The front sheet of a pallet shuttle's skirt, seen and knocked every day; 300 a year, −25 °C, wet. Datum: outer face, centre line and rail; (across, up) in mm.
- Side walls meet its face at ±432; their inner faces are at ±473. Lower edge at 7.
- Behind, 70.5 inward, the deck lies at 126 as far as ±297; lifting strips rise from there to 136 at ±318.
- Bumper sleeves Ø8: (±301, 35.5), (±403, 35.5).
- Light guide: seven chevrons at 41 pitch, centred at 90.5, each of four 26.6 × 5.4 bars 8.2 apart, shifted ±4, which need play in the cold. Screws M4: (±157, 75), (±157, 106).
- Panel plate: M4 at (±157, 22.5), (±157, 53.5).
- At height 38: range sensor 20 × 32 at 0, charging opening 35 × 39 at −91, 22 mm button at 82.
- One sensor looks straight up, 47 inward at 171. Another, at 204, looks forward at 30° above level and passes the sheet about 22 inward.
- Cooling air leaves on top.

Its top must meet two heights at once: the deck in the middle and the higher strips at the sides. I fold the face back at a 120 mm nose and let the sheet rise at 13°. The wings run on at that slope and reach 136 at the strips. The middle is folded level at 126, 26 mm in. The facets between them stay open here, for small gussets to be welded in.

It is 2 mm DC01, laser-cut, brushed while flat and then folded, since 300 a year doesn't pay for a press tool. Ears on the wings reach almost to the side walls' inner faces, so the corners can be welded from above. The lower corners are rounded to 5 mm.

Sleeve holes are 9 mm, 1 mm over the sleeves. Fifteen slots of 4 × 20 let the air out. The outer sensor's window runs on down the slope, because that sensor looks forward over the nose.

The part in FreeCAD (millimetres):

```python
"""End cover. The front one."""

from math import cos, radians, sin, tan

import FreeCAD as App
import Part
from FreeCAD import Vector

WIDTH = 950
LENGTH = 1130
SIDE_X, END_Y = WIDTH / 2, LENGTH / 2
SKIRT_Z, DECK_Z, NOSE_Z, NOSE_ANGLE, CORNER_R = 7, 126, 120, 13, 30
SKIN = 2
COVER_DEPTH = 69
COVER_X = 432
COVER_TOP = NOSE_Z + COVER_DEPTH * tan(radians(NOSE_ANGLE))
CREASE = (DECK_Z - NOSE_Z) / tan(radians(NOSE_ANGLE))
NOTCH_R = 5
VENTS = 15
TOP_VENT, TOP_VENT_PITCH, TOP_VENT_Y = (4, 20), 10, 513
BUMPER_X = 352
BUMPER_Z = 35.5
BUMPER_PITCH = 102
BUMPER_SLEEVE = (6.4, 8, 6)
CHEVRONS, CHEVRON_PITCH, CHEVRON_Z, BAR, BAR_R, BAR_PITCH, BAR_SHIFT = 7, 41, 90.5, (28, 6), 2, 8.2, 4
BARS = [((k - CHEVRONS // 2) * CHEVRON_PITCH + shift * BAR_SHIFT, (row - 1.5) * BAR_PITCH) for k in range(CHEVRONS) for row, shift in enumerate((1, -1, -1, 1))]
PANEL_Z, PANEL_SCREW_X, PANEL_SCREW_PITCH = 38, 157, 31
PANEL_SCREWS = [(i * PANEL_SCREW_X, j * PANEL_SCREW_PITCH / 2) for i in (-1, 1) for j in (-1, 1)]
SOCKET_X, SOCKET_WINDOW, RANGE_WINDOW, BUTTON_X, BUTTON_HOLE = -91, (36, 40), (22, 33), 82, 22.4
PALLET_WINDOW, PALLET_EYES = (23, 24), ((171, 518), (204, 541))
STRIP_CREST_X = 318
STRIP_FOOT_X = 298
CLEAR = {3: 3.4, 4: 4.5, 5: 5.5, 6: 6.6, 8: 9, 10: 11}


def outline(corners, place):
    """A closed profile. A corner is (u, v), or (u, v, radius)."""
    points = [Vector(c[0], c[1], 0) for c in corners]
    bends = []
    for i, (u, v, *size) in enumerate(corners):
        point = points[i]
        if not size:
            bends.append((point, None, point))
            continue
        back = (points[i - 1] - point).normalize()
        ahead = (points[(i + 1) % len(points)] - point).normalize()
        half = back.getAngle(ahead) / 2
        reach = size[0] / tan(half)
        middle = point + (back + ahead).normalize() * (size[0] / sin(half) - size[0])
        bends.append((point + back * reach, middle, point + ahead * reach))
    edges = []
    for (start, middle, end), following in zip(bends, bends[1:] + bends[:1]):
        if middle is not None:
            edges.append(Part.Arc(start, middle, end).toShape())
        edges.append(Part.LineSegment(end, following[0]).toShape())
    face = Part.Face(Part.Wire(edges))
    return face.transformed(place.toMatrix())


def folded(corners, thickness, x):
    """The section of a folded sheet: one face runs through the corners, and the metal lies to its left."""
    points = [Vector(u, v, 0) for u, v in corners]
    ways = [(b - a).normalize() for a, b in zip(points, points[1:])]
    near, far = [], []
    for point, before, after in zip(points, ways[:1] + ways, ways + ways[-1:]):
        across = point + Vector(0, 0, 1).cross(before + after) * (thickness / (1 + before.dot(after)))
        turn = before.cross(after).z
        radii = [(), ()] if abs(turn) < 1e-9 else [(2 * thickness,), (thickness,)][:: 1 if turn > 0 else -1]
        near.append((point.x, point.y, *radii[0]))
        far.append((across.x, across.y, *radii[1]))
    # u runs along y, and v along z
    return outline(near + far[::-1], App.Placement(Vector(x, 0, 0), App.Rotation(Vector(1, 1, 1), 120)))


def rectangle(x, y, width, height, *radius):
    """The corners of a centred rectangle."""
    return [(x + i * width / 2, y + j * height / 2, *radius) for i, j in ((-1, -1), (1, -1), (1, 1), (-1, 1))]


def front_window(x, z, size, radius):
    """A cutter for a rounded window in the front."""
    upright = App.Placement(Vector(0, 0, 0), App.Rotation(Vector(1, 0, 0), 90))
    return outline(rectangle(x, z, *size, radius), upright).extrude(Vector(0, SKIN, 0))


def front_hole(x, z, diameter):
    """A cutter for a round hole in the front."""
    return Part.makeCylinder(diameter / 2, SKIN, Vector(x, 0, z), Vector(0, 1, 0))


def top_window(x, y, size):
    """A cutter for a rectangular window in the top."""
    return Part.makeBox(size[0], size[1], 2 * SKIN, Vector(x - size[0] / 2, y - size[1] / 2, DECK_Z - 2 * SKIN))


def end_cover():
    """The outer face lies at y = 0. The top is folded to the nose's slope, and its middle is folded level with the deck."""
    slope = App.Placement(Vector(0, 0, NOSE_Z), App.Rotation(Vector(1, 0, 0), NOSE_ANGLE))
    inward = slope.Rotation.multVec(Vector(0, 0, -SKIN))
    run, crease = COVER_DEPTH / cos(radians(NOSE_ANGLE)), CREASE / cos(radians(NOSE_ANGLE))
    fold, ear = 2 * SKIN * tan(radians(45 - NOSE_ANGLE / 2)), SIDE_X - SKIN - 0.1

    middle = folded([(COVER_DEPTH, DECK_Z), (CREASE, DECK_Z), (0, NOSE_Z), (0, SKIRT_Z)], SKIN, -STRIP_FOOT_X)
    cover = middle.extrude(Vector(2 * STRIP_FOOT_X, 0, 0))
    sides, notches = [], []
    for side in (-1, 1):
        wing = folded([(COVER_DEPTH, COVER_TOP), (0, NOSE_Z), (0, SKIRT_Z)], SKIN, side * STRIP_FOOT_X)
        notch = [(STRIP_FOOT_X, crease - SKIN), (STRIP_FOOT_X + SKIN, crease - SKIN), (STRIP_CREST_X + 1.1, run), (STRIP_FOOT_X, run)]
        sides.append(wing.extrude(Vector(side * (COVER_X - STRIP_FOOT_X), 0, 0)))
        sides.append(outline([(side * x, *rest) for x, *rest in ((COVER_X, fold), (ear, fold, CORNER_R - 3), (ear, run), (COVER_X, run))], slope).extrude(inward))
        notches.append(outline([(side * x, s) for x, s in notch], slope).extrude(inward))
    cover = cover.multiFuse(sides).cut(notches).removeSplitter()

    corners = [e for e in cover.Edges if e.CenterOfMass.z < SKIRT_Z + 0.01 and abs(e.CenterOfMass.x) > COVER_X - 1]
    cover = cover.makeFillet(NOTCH_R, corners)

    holes = [front_window(x, CHEVRON_Z + z, BAR, BAR_R) for x, z in BARS]
    holes += [front_hole(x, CHEVRON_Z + z, CLEAR[4]) for x, z in PANEL_SCREWS]
    holes.append(front_window(0, PANEL_Z, RANGE_WINDOW, 1))
    holes += [front_hole(i * BUMPER_X + j * BUMPER_PITCH / 2, BUMPER_Z, CLEAR[BUMPER_SLEEVE[1]]) for i in (-1, 1) for j in (-1, 1)]
    cover = cover.cut(holes)

    vents = [top_window((i - (VENTS - 1) / 2) * TOP_VENT_PITCH, END_Y - TOP_VENT_Y, TOP_VENT) for i in range(VENTS)]
    vents += [top_window(x, END_Y - y, PALLET_WINDOW) for x, y in PALLET_EYES]
    cover = cover.cut(vents)

    # the outer pallet window runs on down the slope
    window = rectangle(PALLET_EYES[1][0], crease - PALLET_WINDOW[1] / 4, *PALLET_WINDOW)
    cover = cover.cut(outline(window, slope).extrude(inward))
    return cover.removeSplitter()


holes = [front_hole(x, PANEL_Z + z, CLEAR[4]) for x, z in PANEL_SCREWS]
holes.append(front_window(SOCKET_X, PANEL_Z, SOCKET_WINDOW, 1))
holes.append(front_hole(BUTTON_X, PANEL_Z, BUTTON_HOLE))

result = end_cover().cut(holes).removeSplitter()
Part.show(result)
```
